- Shields the spinning blades of a robotic mower, lets standing grass in from the front, and keeps feet out.
- Datum: its seat under the motor housing, on the spindle axis; heights are below the seat, x is forward.
- Seat: four 4.2 mm screws at 34 mm radius, 45° off x. A hub 27 mm across passes through the middle.
- Blades: a circle of 280 mm, 32 mm down. Bosses on the disc rise to 22.8 mm down at 117 mm radius; near the axis the disc reaches 8.5 mm down, out to 43 mm radius.
- Above: outside 77 mm radius, the chassis floor comes to 12 mm below the seat.
- Two casters sweep circles of 78 mm radius, centred 225 mm ahead and 114 to each side.
- Stones, wet grass, hosing. 20,000 a year.

The space is a thin layer between disc and chassis floor, so the bowl follows it: high in the middle, then stepped down. Its roof lies 17.5 mm below the seat, 5.5 mm under the floor, and its underside clears the disc's bosses by 2.3 mm.

It is moulded in glass-filled polypropylene, 3 mm thick, which takes up no water and stands up to stones.

At the back and sides a skirt hangs almost 4 mm below the blades. The front is open over 116° for the grass, under a brim. Seven fingers hang from the brim every 17°, leaving gaps of about 36 mm at their tips. They end almost 6 mm below the blades and stand just under 4 mm outside their circle.

The fingers are hollow from above, with walls of 2.4 to 3 mm, so that they are stiff but do not sink. The brim ends at 164 mm radius, 10 mm short of the casters' sweep.

The model, in CadQuery:

```python
"""Guard bowl, drawn about the spindle axis with x forward and z up; the seat is at z = 72, so heights below the seat count down from there."""

import math
import cadquery as cq


def polar(r, degrees):
    return r * math.cos(math.radians(degrees)), r * math.sin(math.radians(degrees))


def wedge(degrees):
    """A sector outline, open to the front by the angle on each side of x."""
    return [(0, 0), polar(300, -degrees), (300, 0), polar(300, degrees)]


def lathe(points):
    """A half section of (radius, z, corner radius), turned about z."""
    corners = [p[:2] for p in points]
    section = cq.Sketch().polygon([*corners, corners[0]])
    for x, z, r in (p for p in points if len(p) > 2):
        section = section.reset().vertices(cq.selectors.NearestToPointSelector((x, z, 0))).fillet(r)
    return cq.Workplane("XZ").placeSketch(section.reset()).revolve(360, (0, 0, 0), (0, 1, 0))


def oblong(x0, x1, width, r, z):
    """A rounded rectangle from x0 to x1, centred on the x axis, at a height."""
    return cq.Sketch().rect(x1 - x0, width).vertices().fillet(r).reset().moved(cq.Location(((x0 + x1) / 2, 0, z)))


def spun(shape, degrees):
    return shape.rotate((0, 0, 0), (0, 0, 1), degrees)


CLEAR = 4.6
GUARD_TOP = 72
GUARD_SCREWS = [polar(34, a) for a in (45, 135, 225, 315)]
GUARD_R, GUARD_LOW, GUARD_ROOF, FINGERS = 152, 36, 54.5, range(-51, 52, 17)

roof_low, reach = GUARD_ROOF - 3, GUARD_R + 12

bowl = lathe([(20, GUARD_TOP), (50, GUARD_TOP, 3), (72, GUARD_ROOF, 6), (GUARD_R - 3, GUARD_ROOF, 7), (GUARD_R + 2, GUARD_LOW), (GUARD_R - 1, GUARD_LOW), (GUARD_R - 5.3, roof_low, 4), (71, roof_low, 9), (49, GUARD_TOP - 3, 1), (20, GUARD_TOP - 3)])

# the sides of the opening spread downward by 2 degrees of draft
spread = (roof_low - 20) * math.tan(math.radians(2))
opening = (
    cq.Workplane("XY", origin=(0, 0, roof_low))
    .polyline(wedge(58)).close()
    .workplane(offset=20 - roof_low)
    .center(-spread / math.sin(math.radians(58)), 0)
    .polyline(wedge(58)).close()
    .loft(ruled=True)
)

# the front is open under a brim, with stout hollow fingers
brim = (
    cq.Workplane("XY", origin=(0, 0, roof_low))
    .circle(reach).circle(GUARD_R - 15)
    .extrude(GUARD_ROOF - roof_low)
    .intersect(cq.Workplane("XY", origin=(0, 0, 50)).polyline(wedge(57.5)).close().extrude(6))
)
finger = (
    cq.Workplane("XY")
    .placeSketch(
        oblong(GUARD_R - 9, reach - 1, 11, 3, roof_low + 1),
        oblong(GUARD_R - 8, GUARD_R + 1, 6.4, 2.5, GUARD_LOW - 2),
    )
    .loft(ruled=True)
)
hollow = (
    cq.Workplane("XY")
    .placeSketch(
        oblong(GUARD_R - 6.6, reach - 2.8, 6.6, 1, GUARD_ROOF + 1),
        oblong(GUARD_R - 5.6, GUARD_R - 0.6, 2.4, 0.6, GUARD_LOW + 1),
    )
    .loft(ruled=True)
)

guard = bowl.cut(opening).union(brim)
for a in FINGERS:
    guard = guard.union(spun(finger, a))
for a in FINGERS:
    guard = guard.cut(spun(hollow, a))

screws = cq.Workplane("XY", origin=(0, 0, GUARD_TOP - 4)).pushPoints(GUARD_SCREWS).circle(CLEAR / 2).extrude(5)
result = guard.cut(screws)
```
